Compressed air for a small vacuum ejector, 0.45 MPa in use and 0.7 MPa at most, must leave this nozzle as one fast, centred jet and use no more than 0.35 Nl/s at 0.45 MPa. It plugs into the next nozzle's end face, the datum, which has a 2.6 mm socket; that nozzle's 2 mm mouth lies 4.4 mm inside, and two 1.8 mm suction ports centred at 3.3 mm need a free way to it. On the other side the head's 5.9 mm bore steps down at 0.9 mm to a 4.2 mm seat, plain to 5.3 mm, to be sealed with a 2.5 x 1 mm O-ring, and the air thrust of 9.7 N goes into the datum face; the yearly need is 3,000.

The throat decides the air use. At 0.6 mm it chokes at 0.37 g/s, about 0.29 Nl/s at 0.45 MPa. A 60 degree cone leads into it from a 1.5 mm feed, and a 20 degree cone lets the jet widen to 0.95 mm.

I mould the piece in PA6. One polished pin forms throat and jet cone in the same mould half as the plug, so the jet runs true to the socket.

The plug is 2.68 mm, a 0.08 mm press fit. Its nose tapers to 1.7 mm and stops 0.8 mm short of the next mouth, which leaves the suction air its way in. A 5 mm flange passes the thrust to the datum face.

The 4 mm spigot enters the seat with 0.1 mm a side, and its 2.6 mm groove squeezes the O-ring 20 %. Spigot and groove are turned after moulding, so no parting line crosses the seal.

The model, in FreeCAD:

```python
"""Drive nozzle. z runs toward the inlet; the datum, the end face of the next (second) nozzle, lies at z = SECOND_END."""

import math
import FreeCAD as App
import Part
from FreeCAD import Vector

DRILL_POINT = 118
CORE_DRAFT = 0.5
CARTRIDGE_D = 5
SECOND_END = 22.1
SPIGOT_D, SPIGOT_Z, SPIGOT_L, SPIGOT_LEAD = 4, 22.6, 5, 0.3
INLET_RING_Z, INLET_GROOVE_D, INLET_GROOVE_W = 24.4, 2.6, 1.3
DRIVE_PLUG_D, DRIVE_PLUG_Z = 2.68, 19.5
NOSE_TIP_D, NOSE_TIP = 1.7, 18.5
FEED_D, FEED_ANGLE = 1.5, 60
THROAT_D, THROAT_L, JET_D, JET_ANGLE = 0.6, 0.3, 0.95, 20  # one polished core pin forms the throat and the cone


def point_depth(d, angle=DRILL_POINT):
    """Length of a drill's or countersink's cone."""
    return d / 2 / math.tan(math.radians(angle / 2))


def drafted(d, length):
    """A cored bore's diameter that much nearer its mouth."""
    return d + 2 * length * math.tan(math.radians(CORE_DRAFT))


def half_section(outline):
    """The face that a round piece is revolved from: corners (diameter, z)."""
    corners = [Vector(d / 2, 0, z) for d, z in outline]
    return Part.Face(Part.makePolygon(corners + corners[:1]))


def drive_bore():
    """From the inlet to the tip: feed, converging cone, throat, and the cone in which the jet widens."""
    end, throat = SPIGOT_Z + SPIGOT_L, NOSE_TIP + point_depth(JET_D - THROAT_D, JET_ANGLE)
    feed = throat + THROAT_L + point_depth(FEED_D - THROAT_D, FEED_ANGLE)
    return [(drafted(FEED_D, end - feed), end), (FEED_D, feed), (THROAT_D, throat + THROAT_L), (THROAT_D, throat), (JET_D, NOSE_TIP)]


def drive_nose():
    """From the tip to the back of the flange; the cone leads the plug into the second nozzle."""
    return [(NOSE_TIP_D, NOSE_TIP), (DRIVE_PLUG_D, DRIVE_PLUG_Z), (DRIVE_PLUG_D, SECOND_END), (CARTRIDGE_D, SECOND_END), (CARTRIDGE_D, SPIGOT_Z)]


end = SPIGOT_Z + SPIGOT_L
groove_from, groove_to = INLET_RING_Z - INLET_GROOVE_W / 2, INLET_RING_Z + INLET_GROOVE_W / 2
section = half_section([
    *drive_nose(), (SPIGOT_D, SPIGOT_Z), (SPIGOT_D, groove_from), (INLET_GROOVE_D, groove_from), (INLET_GROOVE_D, groove_to), (SPIGOT_D, groove_to),
    (SPIGOT_D, end - SPIGOT_LEAD), (SPIGOT_D - 2 * SPIGOT_LEAD, end), *drive_bore()])
nozzle = section.revolve(Vector(0, 0, 0), Vector(0, 0, 1), 360)

result = nozzle
Part.show(result)
```
